Design the sliding pin that locks a glass lifter's frame against turning. It runs in a fixed sleeve, 104 mm long. From the sleeve's knob end, the bore is 9.3 mm for 3 mm, 12 mm down to 16 mm depth, then 14 mm to the far end. A spring of 11.5 mm outside and 9.5 mm inside diameter sits against the 3 mm end wall and needs 26 mm when locked. The pin must enter a 10.6 mm slot in an 8 mm plate that starts 3 mm beyond the sleeve, and pull back 13 mm. A knob is held on its outer end by an M5 screw. The slot pushes sideways with 1.1 kN. It works greased, in dry weather; 300 are needed yearly.

Three diameters do the work. A 9 mm stem, 29 mm long, passes the end wall and the spring, and is tapped M5 for 10 mm. The 13.85 mm body guides in the 14 mm bore over 75 mm. Its shoulder carries the spring and, after 13 mm of pull, meets the step in the bore, so no separate stop is needed.

The tip is 10 mm in diameter and 11 mm long: 3 mm of gap plus the plate's full 8 mm. A 1 mm cone leads it into the slot. With the push at mid-plate, 1.1 kN × 7 mm over 98 mm³ is 78 MPa in bending, light for 42CrMo4.

I turn it from bar, then harden and grind the tip, which rubs on the plate's edge. The centre hole in its end supports it for grinding.

The part in CadQuery (millimetres):

```python
"""Turn plunger."""

import math
import cadquery as cq

CENTRE_D = 3
LOCK_REACH = 11
LOCK_BORE = 14
LOCK_PLAY = 0.15
LOCK_STEM_D = 9
LOCK_END_WALL = 3
LOCK_SPRING_L = 26
LOCK_STEM_L, LOCK_TAP = LOCK_END_WALL + LOCK_SPRING_L, 10
TURN_SLEEVE_L = 104
TURN_TIP_D = 10


def half_section(points):
    """The half section of a round piece, from (diameter, z) points."""
    return cq.Workplane("XZ").polyline([(d / 2, z) for d, z in points]).close()


def centre_hole(z, way):
    """The end of a half section in a 60 degree centre."""
    return [(CENTRE_D, z), (0, z + way * CENTRE_D / 2 / math.tan(math.radians(30)))]


length = TURN_SLEEVE_L
tip = TURN_TIP_D

body, end = LOCK_BORE - LOCK_PLAY, -length - LOCK_REACH
part = half_section([(0, 0), (LOCK_STEM_D - 0.6, 0), (LOCK_STEM_D, -0.3), (LOCK_STEM_D, -LOCK_STEM_L), (body, -LOCK_STEM_L), (body, -length),
                     (tip, -length), (tip, end + 1), (tip - 2, end), *centre_hole(end, 1)]).revolve(360, (0, 0), (0, 1))
part = part.cut(cq.Workplane("XY").circle(5 / 2).extrude(-LOCK_TAP))
part = part.cut(cq.Workplane("XY").circle(4.2 / 2).extrude(-LOCK_TAP - 3))

result = part
```
